Seal a round sight glass into the front wall of an oil-filled pump case.
- The glass is a plain disc, 30 mm in diameter and 4 mm thick.
- It goes in from inside the case, into a bore that narrows from 33.4 to 32.7 mm and is 6.4 mm deep. The bore ends at a lip with a 27 mm opening.
- The flat rim of a dished metal disc, screwed on from inside, closes the bore and presses on whatever stands out of it.
- The full 27 mm must stay clear to look through.
- Mineral oil at up to 90 °C wets the joint, with 0.1 bar behind it.
- The glass must touch no metal.
- Yearly need: 20,000.

One nitrile ring does the work of two gaskets and a spacer. It wraps the edge of the glass with a groove 30 mm across and 4 mm wide, and leaves a lip 1.5 mm thick on each face. Nitrile suits mineral oil at this temperature.

The ring is 7 mm long in a bore 6.4 mm deep. Closing the metal disc squeezes the two lips by 0.6 of their 3 mm, or 20%, on both faces of the glass at once.

Outside it measures 32.4 mm, so it drops in even at the narrow end of the bore and keeps 1.2 mm of rubber between glass and metal. The hole is 28 mm and stretches by 7% to let the glass in. A 27 mm hole would match the window only until the disc is screwed down. Rubber keeps its volume: each lip would cover 1.5 mm of the glass and lose 0.3 mm of its height, so 0.45 mm² of its section would have to go sideways. If half of that went inward, the lip, then 1.2 mm high, would stand about 0.2 mm into the view all round, and 26.6 mm would stay clear instead of 27. With the 28 mm hole each lip still covers 1 mm of the glass and pushes only 0.3 mm² aside. Even if all of that goes inward, the lip moves in by 0.25 mm and 27.5 mm stays clear. The ring is press-moulded with the parting line at the rim, away from the sealing lips.

CAD program (build123d, mm):

```python
"""Glass bezel."""

from build123d import *

SIGHT_CLEAR = 27
GLASS_D, GLASS_T, BEZEL_D, BEZEL_L = 30, 4, 32.4, 7  # the bezel's lips are squeezed 20%
UP = (Align.CENTER, Align.CENTER, Align.MIN)
CUT = Mode.SUBTRACT


def holes(places, d, depth, way=(0, 0, -1)):
    with Locations(*[Plane(Vector(p), z_dir=way) for p in places]):
        Cylinder(d / 2, depth, align=UP, mode=CUT)


with BuildPart() as bezel:
    Cylinder(BEZEL_D / 2, BEZEL_L, align=UP)
    chamfer(bezel.edges().filter_by(GeomType.CIRCLE), 0.5)
    Hole(SIGHT_CLEAR / 2 + 0.5)  # the squeezed lips bulge inward
    holes([(0, 0, (BEZEL_L + GLASS_T) / 2)], GLASS_D, GLASS_T)

result = bezel.part
```
